Air at 350 m³/h has to be held against the ribs on the upper half of a motor housing, from station 94 to 328 mm behind its flange face. Seen from the shaft axis, rib tips stand 128 mm off on top and on both sides, corner blocks reach 139 mm on the diagonals, and lifting eyes need the sides free up to 28 mm above the axis; on top, a separate plate 149.2 mm wide, its face at 130 mm, starts at station 180.4, and a screw plug with a 21 mm head sits on the centre line at 124. M5 threads wait on top at 45 mm to each side, station 119, their mouths countersunk to 6.4 mm, and on both sides 45 mm above the axis at 119, 211 and 303; 2,000 ducts are needed a year, fit for water jets.

One sheet over both corners leaves no seam there for air to escape through. It is 2 mm DC01, laser-cut, bent four times by 45 degrees and powder coated.

The inside lies on the rib tips at 128 mm, so air must run between the ribs. Over each corner the sheet slopes at 152 mm from the axis, which leaves 13 mm above the corner block as a further channel. Bends have a 10 mm inside radius. The side walls end 31 mm above the axis, clear of the lifting eyes.

A notch 150 mm wide from station 180 takes the separate plate, with 0.4 mm of seam, and the two faces lie level. A 23 mm hole clears the plug's head.

Two countersunk screws on top fix the position. Their heads are deeper than the 2 mm sheet and reach into the sunk mouths of the threads. The six side holes are 6.4 mm for M5, because two bends lie between the top screws and each side, and their scatter adds up.

The part in OpenSCAD (millimetres):

```openscad
// Upper duct.
//
// z = 0 is the duct's front end, 94 mm behind the flange face, and z runs to the rear; y is up from the shaft axis.
// S_... are stations, measured from the flange face.

$fn = 96;

HALF = 130;  // from the shaft axis to the duct's outside, on top and at the sides
CORNER = 88;  // where the duct's 45 degree corners begin
S_DUCT = 94;
S_TOP_PLATE = 180;
S_REAR = 328;
SCREW_RIB = 45;
S_EYE = (S_DUCT + S_REAR) / 2;
DUCT_SCREWS = [S_EYE - 92, S_EYE, S_EYE + 92];
S_PLUG = 124;
PLUG_CLEAR = 23;
SHEET = 2;
DUCT_BEND_R = 10;
DUCT_EDGE = 31;
NOTCH = 75;
DUCT_L = S_REAR - S_DUCT;
SINK_D = 10;
SINK_HOLE = 7.2;
DUCT_HOLE = 6.4;
eps = 0.01;

function draft(height, angle = 1) = height * tan(angle);

inner = HALF - SHEET;
inner_corner = CORNER - draft(SHEET, 22.5);

// A place on a face that looks outward at this angle, with its z pointing out.
module radial(angle, out, across, z)
    rotate([0, 0, angle])
        translate([out, across, z])
            rotate([90, 0, 90])
                children();

// The arch with its bends rounded, open below DUCT_EDGE.
module arch(half, corner, r, edge = DUCT_EDGE)
    intersection() {
        offset(r = r)
            offset(delta = -r)
                polygon([
                    [half, 0], [half, corner], [corner, half],
                    [-corner, half], [-half, corner], [-half, 0]
                ]);
        translate([-half - 1, edge])
            square([2 * half + 2, half]);
    }

module hole(d, depth)
    translate([0, 0, -depth])
        cylinder(h = depth + 1, d = d);

module countersunk_hole(d, sink_d, depth) {
    sink = (sink_d - d) / 2;
    hole(d, depth);
    translate([0, 0, -sink])
        cylinder(h = sink + eps, r1 = d / 2, r2 = sink_d / 2 + eps);
}

module duct()
    difference() {
        linear_extrude(DUCT_L)
            difference() {
                arch(HALF, CORNER, DUCT_BEND_R + SHEET);
                arch(inner, inner_corner, DUCT_BEND_R, DUCT_EDGE - 1);
            }

        translate([-NOTCH, HALF - 5, S_TOP_PLATE - S_DUCT])
            cube([2 * NOTCH, 10, DUCT_L]);

        for (x = [-SCREW_RIB, SCREW_RIB])
            radial(90, HALF, x, DUCT_SCREWS[0] - S_DUCT)
                countersunk_hole(SINK_HOLE, SINK_D, 5);

        radial(90, HALF, 0, S_PLUG - S_DUCT)
            hole(PLUG_CLEAR, 5);

        for (side = [[0, SCREW_RIB], [180, -SCREW_RIB]], s = DUCT_SCREWS)
            radial(side[0], HALF, side[1], s - S_DUCT)
                hole(DUCT_HOLE, 5);
    }

duct();
```
